This piece wraps a child's left hand and forearm and carries the fittings of a cord-driven exoskeleton, 40 a year; it must open flat, weigh under 25 g and follow an arm of 61.5 x 51.5 mm at its lower edge and 66 x 38.5 mm at the knuckles, 175 mm higher. Positions are (across from mid-palm, height) in mm, negative toward the thumb: the thumb leaves around (-28.5, 137); seven cord guides with necks of 5.2 x 3.4 mm sit at (-1.5, 170.5), (11, 170.5), (-3.6, 150) turned 90 degrees, (-7, 115) turned 25, (4.5, 120), (14.5, 120) and (24.5, 119); 4 mm stud necks at about (-68, 160), (-85, 160) and (-52, 113); and an 8 mm pulley boss at (23, 151), with two cord keepers of 3.6 x 2.4 mm beside it. Studs pull with 22 N and the pulley with 41 N, and closure tape 20 mm wide joins the ends on the back.

The piece must lie flat, wrap a tapering arm and stay under 25 g. I cut it by laser from polyurethane rubber sheet: each child needs a new pattern, and a cut file costs no tool. At 0.6 mm and about 30,000 mm² it weighs 30,000 x 0.6 x 1.15 / 1,000 = 21 g.

Straight lines join the lower section to the upper one, so the wrapped form unrolls flat. The ends overlap by 24 mm, which takes the 20 mm tape with 2 mm to spare on each side. The thumb passes through an oval of 47 x 54 mm. Both flaps are notched up to 25 mm deep, which leaves a window about 26 mm wide over the back of the wrist.

Openings for guides, studs and boss match their necks, so the sheet locates each fitting while its bond cures. The keepers' slots have 0.2 mm of play. The flaps' corners are rounded by 3 mm.

The model, in build123d:

```python
"""Frame."""

import functools
import math
from bisect import bisect
from collections import namedtuple
from itertools import accumulate
from build123d import *

PLAY = 0.2
ARCS = (0, 2, 107, 165, 180)
PALM_EDGE = 22  # radius, the same all along the frame
FOREARM = (0, -30, 31.5, -29.5, 22, PALM_EDGE)
KNUCKLES = (175, -32.5, 33.5, -21, 17.5, PALM_EDGE)
SHEET = 0.6
FRAME_LENGTH = 174
KNUCKLE_EDGE = [(-24, FRAME_LENGTH), (2, 171), (24, 164)]  # (depth, height), from the palm to the back
OVERLAP, SEAM = 24, 2.5  # the middle of the overlap lies this far toward the little finger
FLAP_CORNER, FLAP_TOP, FLAP_TRIM = 3, 167, 20
NOTCH = [(32, 0), (46, 11), (62, 22), (77, 25), (91, 19), (99, 8), (103, 0)]  # (height, depth from the side edge)
THUMB_HOLE_AT, THUMB_HOLE = (-28.5, 137), (47, 54)
TAPE_WIDTH, TAPE = 20, 1.0
SPIRAL = SHEET + 2 * TAPE  # in one turn the sheet rises by this much, and so lies over itself and both tapes
WRAP = 210  # degrees round the arm, each way from the palm, that take in both flaps
GUIDE_LENGTH = 5
GUIDE_NECK, GUIDE_NECK_ROUND = (5.2, 3.4), 1  # an oblong, which sets the guide's heading while the bond cures
LOW_EYE, HIGH_EYE = 1.1, 2.9  # the side guide's eye is the high one: it carries the thumb's strand 1.1 clear over both fingers'
Guide = namedtuple("Guide", "across z turn eye", defaults=[LOW_EYE])
GUIDES = {
    "index knuckle": Guide(-1.5, 170.5, 0), "middle knuckle": Guide(11, 170.5, 0), "side": Guide(-3.6, 150, 90, HIGH_EYE),
    "flexor wrist": Guide(-7, 115, 25), "index wrist": Guide(4.5, 120, 180), "middle wrist": Guide(14.5, 120, 180), "pulley wrist": Guide(24.5, 119, 180),
}
STUD_NECK = 4  # in the sheet
PULLEY_AT = (23, 151)
BEARING_OUTSIDE = 10
GROOVE, GROOVE_DEPTH = 1.6, 0.6  # a V round the outer ring holds the cord
SEAT_BOSS = 8
KEEPER = 3.6
KEEPER_LENGTH = 2.4
KEEPER_AHEAD = 5.8
LINK = 1.6
LARGE_BORE, SMALL_BORE = 18, 14.6
Thimble = namedtuple("Thimble", "bore nail pad button tie")
FINGER_THIMBLE, THUMB_THIMBLE = Thimble(12.6, 17, 14, 11, 8), Thimble(14, 19, 16, 13, 9)
CORD = 0.6
Digit = namedtuple("Digit", "root tilt spread roll lengths bends radii rings thimble")
DIGITS = {
    "Index": Digit((-25.5, 8, 175), 0, 16, -2, (40.5, 22.5, 22.5), (10, 12, 12), (9.4, 8.3, 7), ((0, 21.5, LARGE_BORE), (1, 10.5, SMALL_BORE)), FINGER_THIMBLE),
    "Middle": Digit((-7.5, 9.5, 180), 0, 8, -3, (44.5, 25, 23.5), (4, 12, 12), (9.4, 8.3, 7), ((0, 25.5, LARGE_BORE), (1, 10.5, SMALL_BORE)), FINGER_THIMBLE),
    "Thumb": Digit((-24, -6, 130), 39, 0, 100, (43, 26, 26), (-39, 27, 17), (12.5, 10.8, 8.7), ((1, 13, LARGE_BORE),), THUMB_THIMBLE),
}
FINGER_STUD_HEIGHT, THUMB_STUD_HEIGHT = 160, 113


def spaced(first, last, count):
    return [first + (last - first) * k / (count - 1) for k in range(count)]


def facing(turn):
    """Outward, so many degrees round from the middle of the palm."""
    return Vector(math.sin(math.radians(turn)), -math.cos(math.radians(turn)), 0)


@functools.cache
def arc_radii(row):
    """The palm's arc gives a section its width; flank and back bring it round to the middle of the back."""
    _, x0, x1, palm, back, edge = row
    chords = [facing(last) - facing(first) for first, last in zip(ARCS, ARCS[1:])]
    middle = edge + ((x1 - x0) / 2 - edge) / chords[0].X
    rest, area = Vector(0, back - palm) - chords[0] * middle - chords[1] * edge, chords[2].cross(chords[3]).Z
    return middle, edge, rest.cross(chords[3]).Z / area, chords[2].cross(rest).Z / area


@functools.cache
def oval_point(row, turn):
    """Where a row's section faces that way."""
    z, x0, x1, palm, _, _ = row
    turn = (turn + 180) % 360 - 180
    passed = [facing(math.copysign(min(abs(turn), end), turn)) for end in ARCS]
    return sum(((last - first) * radius for first, last, radius in zip(passed, passed[1:], arc_radii(row))), Vector((x0 + x1) / 2, palm, z))


def skin_point(turn, z, height=0.0, rows=(FOREARM, KNUCKLES)):
    """So far off the straight line that joins the like points of two rows. Such lines make a surface that unrolls flat."""
    k = min(max(bisect([row[0] for row in rows], z) - 1, 0), len(rows) - 2)
    low, high = (oval_point(row, turn) for row in rows[k:k + 2])
    return low + (high - low) * ((z - low.Z) / (high.Z - low.Z)) + facing(turn) * height


def wall_point(turn, z, height=0.0):
    """So far off the frame's inner face, which winds round the arm as a spiral."""
    return skin_point(turn, z, height - SPIRAL * turn / 360) - facing(turn + 90) * (SPIRAL / math.tau)


@functools.cache
def girth(z):
    """Distances along the frame from the middle of the palm, degree by degree from -WRAP."""
    points = [wall_point(turn, z) for turn in range(-WRAP, WRAP + 1)]
    run = [0, *accumulate((b - a).length for a, b in zip(points, points[1:]))]
    return [distance - run[WRAP] for distance in run]


def turn_at(across, z):
    run = girth(z)
    k = min(max(bisect(run, across) - 1, 0), len(run) - 2)
    return k - WRAP + (across - run[k]) / (run[k + 1] - run[k])


def even_turns(first, last, count, z):
    """Turns at even steps along the frame."""
    return [turn_at(across, z) for across in spaced(girth(z)[WRAP + first], girth(z)[WRAP + last], count)]


def on_wall(turn, z):
    """The plane that touches the frame's outer face there: x across, y up the arm, z outward."""
    sideways, upward = facing(turn + 90), wall_point(turn, z + 1) - wall_point(turn, z)
    return Plane(wall_point(turn, z, SHEET), sideways, sideways.cross(upward))


def on_frame(across, z, heading=0):
    return Location(on_wall(turn_at(across, z), z)) * Rot(0, 0, heading)


def band(z, turns, inner, outer):
    """The section of a strip that lies round the arm, between two heights off the frame's inner face."""
    sides = [[wall_point(turn, z, height) for turn in turns] for height in (inner, outer)]
    curves = [Edge.make_spline(side, parameters=list(range(len(side)))) for side in sides]
    return Face(Wire([curves[0], Edge.make_line(sides[0][-1], sides[1][-1]), curves[1], Edge.make_line(sides[1][0], sides[0][0])]))


def layer(first, last, count, inner, outer):
    """That strip between two turns, from the forearm edge to past the knuckles."""
    with BuildPart() as part:
        loft([band(z, even_turns(first, last, count, z), inner, outer) for z in spaced(0, FRAME_LENGTH + 1, 8)])
    return part.part


def closed_section(points):
    return Face(Wire([Edge.make_spline(points, periodic=True, parameters=list(range(len(points) + 1)))]))


def thumb_opening():
    """The oval of the thumb hole, run square through the frame's wall."""
    rim = [on_frame(THUMB_HOLE_AT[0] + THUMB_HOLE[0] / 2 * math.cos(a), THUMB_HOLE_AT[1] + THUMB_HOLE[1] / 2 * math.sin(a)).position for a in spaced(0, math.tau, 25)[:-1]]
    outward = facing(turn_at(*THUMB_HOLE_AT))
    focus = Plane(on_frame(*THUMB_HOLE_AT).position - outward * THUMB_HOLE[0] * 0.6, (0, 0, 1), outward)
    seen = [focus.to_local_coords(p) for p in rim]
    with BuildPart() as opening:
        loft([closed_section([focus.from_local_coords((p.X, p.Y * depth / p.Z, depth)) for p in seen]) for depth in (THUMB_HOLE[0] * 0.2, THUMB_HOLE[0] * 1.2)], ruled=True)
    return opening.part


def guide_place(name):
    return on_frame(*GUIDES[name][:3])


def guide_eye(name):
    """In a guide's eye, z along the cord and away from the foot's tail."""
    return guide_place(name) * Pos(0, 0, GUIDES[name].eye) * Rot(-90, 0, 0)


PULLEY_PITCH = BEARING_OUTSIDE / 2 - GROOVE_DEPTH + CORD * math.hypot(GROOVE / 2, GROOVE_DEPTH) / GROOVE  # radius of the cord in its groove
SEAT = on_frame(*PULLEY_AT)


def run_off(name, sense):
    """The degrees round the pulley at which the cord leaves it for a guide, clockwise (-1) or the other way (1)."""
    to = Plane(SEAT).to_local_coords((guide_eye(name) * Pos(0, 0, -GUIDE_LENGTH / 2)).position)
    return (math.degrees(math.atan2(to.Y, to.X) - sense * math.acos(PULLEY_PITCH / math.hypot(to.X, to.Y))) + 180) % 360 - 180


SIDE_RUN, WRIST_RUN = run_off("side", 1), run_off("pulley wrist", -1)
KEEPERS = [Rot(0, 0, turn) * Pos(PULLEY_PITCH, sense * KEEPER_AHEAD) for turn, sense in ((SIDE_RUN, 1), (WRIST_RUN, -1))]  # on SEAT, y along the cord


def keeper_hole(keeper):
    """Where a keeper passes through the sheet, which curves away round the palm's edge."""
    radius = PALM_EDGE + SHEET / 2
    lean = math.degrees(math.asin(keeper.position.X / radius))
    return SEAT * Pos(0, keeper.position.Y, -SHEET / 2 - radius) * Rot(0, lean, 0) * Pos(0, 0, radius + SHEET / 2) * Rot(0, 0, keeper.orientation.Z)


def digit_plane(name):
    """At the digit's first joint: x the joints' axis, y toward the nail."""
    d = DIGITS[name]
    return Pos(d.root) * Rot(d.tilt, 0, 0) * Rot(0, -d.spread, 0) * Rot(0, 0, d.roll)


TAB_HEIGHT = PLAY + LINK / 2


@functools.cache
def stud_place(name):
    """On the outer flap, where the plane in which a digit bends passes through the middle of its stud."""
    z, plane, (near, far) = THUMB_STUD_HEIGHT if name == "Thumb" else FINGER_STUD_HEIGHT, Plane(digit_plane(name)), (-60, -190)

    def aside(turn):
        return plane.to_local_coords(on_wall(turn, z).offset(TAB_HEIGHT).origin).X

    while near - far > 1e-7:
        turn = (near + far) / 2
        near, far = (turn, far) if aside(turn) * aside(near) > 0 else (near, turn)
    return Location(on_wall(near, z))


def flap_trim(side):
    """What is cut off one flap to leave its free edge, waist and round corners; side is the sign of x at that edge."""
    def at(depth, z):
        return SEAM + side * (OVERLAP / 2 - depth), z
    low, high = -PLAY, FLAP_TOP
    with BuildPart() as part:
        with BuildSketch(Plane.XZ) as waste:
            with BuildLine():
                waist = Spline([at(depth, z) for z, depth in NOTCH])
                Polyline(waist @ 1, at(0, high), at(2 * FLAP_CORNER, high), at(2 * FLAP_CORNER, high + 3), at(-FLAP_TRIM, high + 3),
                         at(-FLAP_TRIM, low - 3), at(2 * FLAP_CORNER, low - 3), at(2 * FLAP_CORNER, low), at(0, low), waist @ 0)
            make_face()
            fillet([v for v in waste.vertices() if abs(v.X - at(0, 0)[0]) < 0.01], FLAP_CORNER)
        extrude(amount=-40)
    return part.part


@functools.cache
def make_frame():
    """One sheet round hand and forearm, with a hole for each fitting. The side notches meet in a window over the wrist."""
    middle = Plane(wall_point(0, FRAME_LENGTH / 2), (0, 1, 0), (1, 0, 0)) * Face.make_rect(TAPE_WIDTH, 2 * FRAME_LENGTH)
    halves = ShapeList(layer(-WRAP, WRAP, 81, 0, SHEET).solid().split(middle, keep=Keep.ALL)).sort_by(Axis.X)
    with BuildPart() as frame:
        for half, side in zip(halves, (1, -1)):
            add(half - flap_trim(side))
        with BuildSketch(Plane.YZ):
            with BuildLine():
                edge = Spline(KNUCKLE_EDGE)
                Polyline(edge @ 1, (KNUCKLE_EDGE[-1][0], FRAME_LENGTH + 5), (KNUCKLE_EDGE[0][0], FRAME_LENGTH + 5), edge @ 0)
            make_face()
        extrude(amount=50, both=True, mode=Mode.SUBTRACT)
        add(thumb_opening(), mode=Mode.SUBTRACT)
        with BuildSketch(*[Plane(guide_place(name)) for name in GUIDES]):
            RectangleRounded(*GUIDE_NECK, GUIDE_NECK_ROUND)
        with BuildSketch(*[Plane(stud_place(name)) for name in DIGITS]):
            Circle(STUD_NECK / 2)
        with BuildSketch(Plane(SEAT)):
            Circle(SEAT_BOSS / 2)
        with BuildSketch(*[Plane(keeper_hole(keeper)) for keeper in KEEPERS]):
            Rectangle(KEEPER + PLAY, KEEPER_LENGTH + PLAY)
        extrude(amount=3 * SHEET, both=True, mode=Mode.SUBTRACT)
    return frame.part


result = make_frame()
```
